The front ball bearing of a servo motor fixes the rotor lengthwise. Its outer ring rests on a shoulder in front; this piece must hold it from behind. Datum: the ring's rear face, z = 0, z rearward, on the shaft axis.

- Outer ring 52 mm outside, about 43.7 mm inside at its flat face.
- The aluminium hub round it ends at z = −0.2, with four M3 threads at radius 30 mm, at 45°, 8.5 mm deep.
- A shaft collar 27 mm across turns inside.
- Resin begins at z = 4, and the housing bore is 78.6 mm.
- Thrust 200 N rearward in service, and 460 N as a shock in transport. The ring must not creep round in its seat when the motor is warm.
- It is closed inside the motor for life, so nothing may come loose or shed flakes.
- 20,000 a year.

The ring stands 0.2 mm proud of the hub, so a plate screwed to the hub bends slightly and acts as a stiff spring on the ring. In 3 mm S355 I expect a clamp of 2 kN or more, which covers the 460 N shock and stops creep. The figure is an estimate to be tested.

The plate is a flat ring, 73 mm outside and 41 inside. The bore clears the turning collar by 7 mm, and the rim leaves about 3 mm of steel outside each screw head. At 3 mm thick it ends 1 mm short of the resin. Raised heads wouldn't fit, so the four 3.4 mm holes are countersunk to 6.9 mm, with 1.25 mm of straight hole left below.

A progressive die stamps it. The countersinks are pressed before bore and rim are cut, because pressing them later would push both out of round. Tumbling takes off the burrs, and zinc plating keeps rust out of the motor.

The model, in CadQuery:

```python
"""Bearing retainer."""

import cadquery as cq

M3_CLEAR = 3.4
M3_SINK = 6.9
SHOULDER_D = 41
RETAINER_D, RETAINER_T, RETAINER_R, RETAINER_TURN = 73, 3, 30, 45

retainer = (
    cq.Workplane("XY")
    .circle(RETAINER_D / 2)
    .circle(SHOULDER_D / 2)
    .extrude(RETAINER_T)
    .faces(">Z")
    .workplane(origin=(0, 0, RETAINER_T))
    .polarArray(RETAINER_R, RETAINER_TURN, 360, 4)
    .cskHole(M3_CLEAR, M3_SINK, 90)
)

result = retainer
```
